- Closes a washing drone's centre frame from above; the boards below must stay reachable. 300 a year, damp bay.
- Origin at the aircraft's centre, x right, y back, mm.
- Six arm blocks, faces 215 out at 0°/180°, 275 at 60°/120°, 178 at 240°/300°: M4 at 14 and 36 inboard, 13 aside; cover screw M4, 25 inboard. Each brings up to 56 N m, shared with a plate 40 below.
- Cover outline, right half: (22,-192) (46,-179) (138,-126) (141,-100) (175,-96) (215,∓35) (175,96) (140,125) (168,221) (107,256), R9; its drafted wall needs 5.5 clear.
- M4: (±93,-85) (±93,35) (±41,-89) (±44,-27) (±44,173); leg pillars, four on Ø24 at (±143,-62) (±142,82), on bearings -22° and 49°.
- M4 threads wanted at (±65,-71) (±65,-53) (0,-170).
- M3 cheeks: 21 inboard of front faces, 28 aside.
- Leads, through grommets in the cover that end 1 above this plate: battery (±27,230), 25 wide, 19 in the bore; radar (178,42), 22 wide, 16 in the bore.
- Boards below: power (0,105), 124 x 120; payload (0,-80), 72 x 54; flight controller (0,-10), 44 x 70; radio (0,-136), 50 x 36.

Two demands pull against each other here: carry the arms' moments, and leave the boards reachable. Paired with the plate 40 mm below, this one sees an arm's 56 N m as 1.3 kN in its own plane. Material is therefore needed between the arm blocks and pillars, and the fields between can be open.

Eight hatches with 12 mm corners give access to the boards, plugs and leads, and take out about 0.27 kg. At least 12 mm of plate stays between neighbouring hatches, and several pillars' screws stand in the wider strips.

The plate is laser-cut from 2 mm 6061-T6 and anodised; the hatches need no tooling. A 2 mm sheet holds too few turns of an M4 thread, so the five threaded points get 5.4 mm holes for pressed-in clinch nuts. The battery and radar leads pass through 26 and 24 mm holes, 3.5 and 4 mm clear of the grommets' bores all round. That does not keep a slack lead off the bare cut edge, where it can chafe through and short the packs. So these three holes are lined with slotted nylon edging, glued on after anodising and before the leads go in. It is at most 1 mm thick, since the grommets end 1 mm above the plate, and still leaves 24 and 22 mm, 2.5 and 3 mm clear of the bores all round. Its lips reach at most 2.5 mm over the plate, because the cover's gasket starts 2.7 mm from the battery holes.

The model, in CadQuery, is the plate alone, without the edging and the clinch nuts:

```python
"""Upper plate."""

from math import acos, cos, radians, sin, tan
import cadquery as cq

CLEAR = {3: 3.4, 4: 4.5, 5: 5.5}
PLATE = 2
UPPER_INSET = 5.5
SIDE_FACE, REAR_FACE, FRONT_FACE = 215, 275, 178  # from the centre to where each arm leaves the cover
ARMS = [(0, SIDE_FACE, 1, -85), (60, REAR_FACE, -1, -80), (120, REAR_FACE, 1, 80), (180, SIDE_FACE, -1, 85), (240, FRONT_FACE, 1, 15), (300, FRONT_FACE, -1, -15)]
COVER_CORNER = 9
NOSE = (22, -192)
LOBE_HALF, FRONT_LOBE = 35, (-50, 56)
FRONT_WAIST = [(141, -100), (175, -96)]
REAR_WAIST = [(175, 96), (140, 125)]
COVER_SCREW_X = -25
CHEEK_SCREW = (-21, 28)
NOSE_SCREW = (0, -170)
BLOCK_SCREWS = [(x, y) for x in (-36, -14) for y in (-13, 13)]
FRONT_LEG, REAR_LEG = (143, -62, -22, 16), (142, 82, 49, 23)  # a right leg's top, bearing from +x and splay; the rear feet stand against the jet's recoil
SOCKET_PCD = 24
RADAR_Y = -89
WING_Y = -62
BRACKET_SCREWS = [(65, WING_Y + y) for y in (-9, 9)]  # beside the radar, so that it comes off with its bracket
PACK_W = 54
PACK_Y = 73
TRAY_SCREWS = [(44, PACK_Y - 100), (44, PACK_Y + 100)]
POST_X, FRONT_Y, REAR_Y = 93, -85, 35
RADAR_WAY, PACK_WAY = (178, 42), (PACK_W / 2, 230)


def both(points):
    """The points and their mirror images across the middle plane."""
    return [(side * x, *rest) for x, *rest in points for side in (1, -1)]


def closed(half):
    """An outline from its right half."""
    return half + [(-x, y) for x, y in reversed(half)]


def swung(x, y, angle):
    """A point turned about the origin."""
    c, s = cos(radians(angle)), sin(radians(angle))
    return x * c - y * s, x * s + y * c


def ring_of(diameter, count=4, start=45):
    return [swung(diameter / 2, 0, start + k * 360 / count) for k in range(count)]


def on_arms(points, arms=ARMS):
    """Points of the hinge's frame, at every arm."""
    return [swung(face + x, y, bearing) for bearing, face, *_ in arms for x, y in points]


def inset(points, by):
    """A counter-clockwise outline with every side moved inward."""
    out = []
    for a, b, c in zip(points[-1:] + points, points, points[1:] + points):
        u, v = (cq.Vector(b) - cq.Vector(a)).normalized(), (cq.Vector(c) - cq.Vector(b)).normalized()
        k = by / (1 + u.dot(v))
        out.append((b[0] - (u.y + v.y) * k, b[1] + (u.x + v.x) * k))
    return out


def corner_arc(a, b, c, r):
    """Start, middle and end of the arc that rounds the corner b between a and c."""
    u, v = (a - b).normalized(), (c - b).normalized()
    half = acos(u.dot(v)) / 2
    return b + u * (r / tan(half)), b + (u + v).normalized() * (r / sin(half) - r), b + v * (r / tan(half))


def rounded_corners(points, radius, by):
    """Each corner of an outline that is moved inward, between its neighbours and with its radius."""
    moved = [cq.Vector(p) for p in inset(points, by)]
    return [(a, b, c, max(radius - by, 2) if (b - a).cross(c - b).z > 0 else radius + by) for a, b, c in zip(moved[-1:] + moved, moved, moved[1:] + moved)]


def outline(points, radius, by=0.0):
    """A closed wire: the outline with round corners, moved inward."""
    arcs = [corner_arc(*corner) for corner in rounded_corners(points, radius, by)]
    start, middle, end = arcs[0]
    wire = cq.Workplane("XY").moveTo(start.x, start.y).threePointArc(middle, end)
    for start, middle, end in arcs[1:]:
        wire = wire.lineTo(start.x, start.y).threePointArc(middle, end)
    return wire.close()


BODY = closed([NOSE, *[swung(FRONT_FACE, y, 300) for y in FRONT_LOBE], *FRONT_WAIST, (SIDE_FACE, -LOBE_HALF), (SIDE_FACE, LOBE_HALF), *REAR_WAIST, *[swung(REAR_FACE, y, 60) for y in (-LOBE_HALF, LOBE_HALF)]])
FRONT_ARMS = [arm for arm in ARMS if arm[1] == FRONT_FACE]
LEGS = [(side * x, y, 90 + side * (bearing - 90), splay) for x, y, bearing, splay in (FRONT_LEG, REAR_LEG) for side in (1, -1)]
POSTS = both([(POST_X, FRONT_Y), (POST_X, REAR_Y)])
PILLAR_SCREWS = [(x + dx, y + dy) for x, y, bearing, _ in LEGS for dx, dy in ring_of(SOCKET_PCD, start=bearing)]
NOSE_PILLARS = both([(41, RADAR_Y)])
DECK_PILLARS = NOSE_PILLARS + both(TRAY_SCREWS)
PILLARS = POSTS + DECK_PILLARS
CLINCH_NUTS, CLINCH_HOLE = both(BRACKET_SCREWS) + [NOSE_SCREW], 5.4
CHEEK_SCREWS = on_arms([CHEEK_SCREW, (CHEEK_SCREW[0], -CHEEK_SCREW[1])], FRONT_ARMS)
COVER_SCREWS = on_arms([(COVER_SCREW_X, 0)])

plate = outline(BODY, COVER_CORNER, by=UPPER_INSET).extrude(PLATE)

for d, points in (
    (CLEAR[4], on_arms(BLOCK_SCREWS) + PILLARS + PILLAR_SCREWS + COVER_SCREWS),
    (CLINCH_HOLE, CLINCH_NUTS),
    (CLEAR[3], CHEEK_SCREWS),
    # Holes for the leads, lined with glued edging at most 1 mm thick
    (26, both([PACK_WAY])),
    (24, [RADAR_WAY]),
):
    plate = plate.faces(">Z").workplane(origin=(0, 0, 0)).pushPoints(points).hole(d)

# Hatches over the boards, their plugs and the leads
for middle, size in (((0, 104), (200, 120)), ((0, -44), (68, 136)), ((79, -7), (54, 68)), ((-79, -7), (54, 68)), ((138, 8), (40, 70)), ((-138, 8), (40, 70)), ((0, -143), (68, 38)), ((0, 195), (120, 26))):
    hatch = cq.Workplane("XY").center(*middle).rect(*size).extrude(PLATE).edges("|Z").fillet(12)
    plate = plate.cut(hatch)

result = plate
```
